- Closes the large service opening in a paint robot's hollow arm, through which the shoulder's bolts are tightened.
- Opening: 316 mm diameter, in a flat machined rim of 366 mm.
- Rim: twelve M6 threads, 11 mm deep, evenly spaced on a 338 mm circle.
- A rubber gasket, 1.5 mm thick, lies between and must stay tight.
- The arm is kept under air pressure: normally 2 kPa, at most 8 kPa.
- Outside: solvent, overspray and wiping down. Inside: cables.
- The robot sprays at 60 kV, so the lid must be earthed to the arm: a charged lid could spark and light the solvent.
- It moves with the arm, so weight counts. It is opened only for service.
- 400 a year.

The rim is flat, so the lid can be a plain disc: 360 mm across, laser cut from 3 mm sheet. No forming tool is needed.

At 8 kPa the air pushes with 0.008 × 78,400 mm² = 627 N, only 52 N for each screw. Taken as freely supported at the screw circle, the sheet sees about 1.24 × 0.008 × 169² / 3² = 31 MPa, which 5052-H32 bears easily. It would bulge by less than 3 mm, and there is nothing outside for it to touch. Aluminium keeps the disc to about 0.8 kg.

Twelve 6.6 mm holes stand 88 mm apart and press the gasket all round. The disc overlaps the opening by 22 mm, which gives the gasket a broad land, and its edge stays 3 mm inside the rim.

The edges are broken on the mill, as hands wipe over them, and the cap is painted. The seats under the 10 mm screw heads are masked 14 mm across and stay bare: paint and gasket insulate the cap, so the screws must earth it to the arm. Each time it is closed, a meter must show less than 1 megohm between cap and arm, with its probe on the bare ring beside a screw head, not on the head.

CAD program (FreeCAD, mm):

```python
"""Shoulder cap."""

import math

import FreeCAD as App
import Part
from FreeCAD import Vector

OUTSIDE = 360
OPENING = 316
COUNT = 12
LID_SHEET = 3
CLEARANCE = 6.6


def polar(radius, angle):
    return radius * math.cos(math.radians(angle)), radius * math.sin(math.radians(angle))


def bolt_circle(diameter, count, shift=0.5):
    return [polar(diameter / 2, 360 * (k + shift) / count) for k in range(count)]


disc = Part.makeCylinder(OUTSIDE / 2, LID_SHEET)
holes = [
    Part.makeCylinder(CLEARANCE / 2, LID_SHEET + 2, Vector(x, y, -1))
    for x, y in bolt_circle((OPENING + OUTSIDE) / 2, COUNT)
]

result = disc.cut(holes)
Part.show(result)
```
